We need the drive shaft of a belt-driven axis. A customer's gearbox pushes its 38 mm shaft, with a 10 mm key to DIN 6885, into ours and delivers up to 100 Nm.

Datum: the belt pulley's mid-plane. The pulley lies from −26 to +26, has a 65 mm bore, and is driven by an 18 x 11 x 50 key; its keyway rises 4.4 above the bore. Two ball bearings, 60 x 110 x 22, have their inner faces at −31 and +31. A loose ring fills the gap between pulley and bearing on the minus side. The gearbox face and a cover stand at ±59.5, and nothing may touch them.

Pulley and bearings are pressed on, yet the bore must still measure 38 H7 afterwards. The belt pulls sideways with 4,000 N at rest. The gearbox is swapped often, in dusty halls. 500 a year.

The 38 mm bore sets the size here, not the torque: 100 Nm in a 60 mm journal, counted as hollow to the keyway's bottom, gives only about 3 MPa. I rough-turn the shaft from C45 tube, zinc plate it against rust, and only then turn the bore to size and grind the three seats in one holding. Plated last, with 8 µm of zinc, the journals would grow by 0.016 to 60.026, past k5, and the bore would shrink to 38.004, which the pulley's press fit then closes to below 38. The bore is thus bare steel, and needs assembly paste at each change of gearbox.

The journals are 60.01 across and the pulley's seat 65.07. The pulley passes over the minus journal and stops against a 69 mm collar, whose other face is the shoulder for the plus bearing. At 117 long, the shaft ends 1 mm short of the gearbox and the cover.

The key seat is 7 deep and lies opposite the bore's keyway. That leaves 6.5 mm of wall under it; on the same side only 3.2 would remain. The bore is turned to 38.02, high in H7, because the press fits close it slightly.

The model, in CadQuery:

```python
"""Hollow shaft. The bore's keyway faces +x, the pulley's key -x."""

import cadquery as cq

LEAD_IN = 0.5
K5 = 0.01
CAVITY_W = 62
PULLEY_W = 52
SHAFT_L, SHAFT_BORE, KEYWAY_W, KEYWAY_DEPTH = 117, 38, 10, 3.3
BORE_TURNED = SHAFT_BORE + 0.02  # high in H7, as the press fits of pulley and bearings close the bore
BEARING_BORE = 60
SEAT_D = 65
SEAT_PRESS = 0.07
COLLAR_D = 69
KEY_W = 18
KEY_H = 11
KEY_L = 50
KEY_SUNK = 7


def turned(profile):
    """A section of (radius, z) corners, revolved about Z."""
    return cq.Workplane("XZ").polyline(profile).close().revolve(360, (0, 0, 0), (0, 1, 0))


end, shoulder, c = SHAFT_L / 2, CAVITY_W / 2, 2 * LEAD_IN
bore, journal, seat = BORE_TURNED / 2, (BEARING_BORE + K5) / 2, (SEAT_D + SEAT_PRESS) / 2
shaft = turned([(bore, c - end), (bore + c, -end), (journal - c, -end), (journal, c - end),
                (journal, LEAD_IN - PULLEY_W / 2), (seat - c, LEAD_IN - PULLEY_W / 2), (seat, c + LEAD_IN - PULLEY_W / 2),
                (seat, PULLEY_W / 2), (COLLAR_D / 2, PULLEY_W / 2), (COLLAR_D / 2, shoulder), (journal, shoulder),
                (journal, end - c), (journal - c, end), (bore + c, end), (bore, end - c)])
keyway = cq.Workplane("XY").box(SHAFT_BORE / 2 + KEYWAY_DEPTH, KEYWAY_W, SHAFT_L, centered=(False, True, True))
key = cq.Workplane("YZ").workplane(offset=KEY_SUNK - SEAT_D / 2).slot2D(KEY_L, KEY_W, 90).extrude(-KEY_H)

result = shaft.cut(keyway).cut(key)
```
